- Guides an actuator's stem and ends its upward stroke.
- Datum: the joint between yoke (below) and actuator boss (above).
- Yoke: bore 40 mm, opened to 54.5 mm over the top 8 mm.
- Boss: pocket 54 mm across and 3 mm deep; the boss must be centred on the stem.
- A seal box, 45.9 mm across, starts 3 mm above the datum.
- Stem: 23.5 mm, sliding 38 mm. With the valve shut, this diameter begins 79 mm below the datum.
- A stop nut on the stem, 34 mm across flats, has its upper face 99 mm below the datum when shut. It must land after 38 mm.
- Stop load: 22 kN upward.
- No regular greasing. Needed: 200 a year.

The stem slides with little grease and a steel nut strikes the lower face, so the guide is phosphor bronze, turned in one piece.

The nut's position puts the lower face 61 mm below the joint. The nut lands on a ring from 24.6 to 34 mm, about 430 mm², so 22 kN gives 51 MPa.

An 11 mm flange is trapped in the joint: 8 mm lie in the yoke and 3 mm stand into the boss. The body is 39.9 mm and the flange 53.9 mm, each with 0.1 mm of play, so one piece centres the boss on the yoke's bore. The flange's upper face passes the stop load to the boss and the seal box.

The bore is 23.6 mm. At full lift about 42 mm of the full stem diameter is still guided.

CAD program (CadQuery, mm):

```python
"""Stem guide, upright, from its lower face at z = 0; the joint between yoke and boss lies at z = 61."""

import cadquery as cq

PLAY = 0.1  # on the diameter of a register or a guide
EDGE = 1  # usual chamfer
ROD_D = 23.5
GUIDE_D, GUIDE_L, GUIDE_FLANGE_D, GUIDE_FLANGE_T = 40, 61, 54, 8
PILOT_H = 3  # the guide's flange stands so far into the case's boss, and centres it

under, top, outside, flange = GUIDE_L - GUIDE_FLANGE_T, GUIDE_L + PILOT_H, GUIDE_D - PLAY, GUIDE_FLANGE_D - PLAY

result = (
    cq.Workplane("XY")
    .circle(outside / 2)
    .extrude(under)
    .faces("<Z")
    .edges()
    .chamfer(EDGE)
    .faces(">Z")
    .workplane()
    .circle(flange / 2)
    .extrude(top - under)
    .faces(">Z")
    .workplane()
    .hole(ROD_D + PLAY)
    .faces(">Z")
    .edges()
    .chamfer(EDGE / 2)
    .faces("<Z")
    .edges(cq.selectors.RadiusNthSelector(0))
    .chamfer(EDGE / 2)
)
```
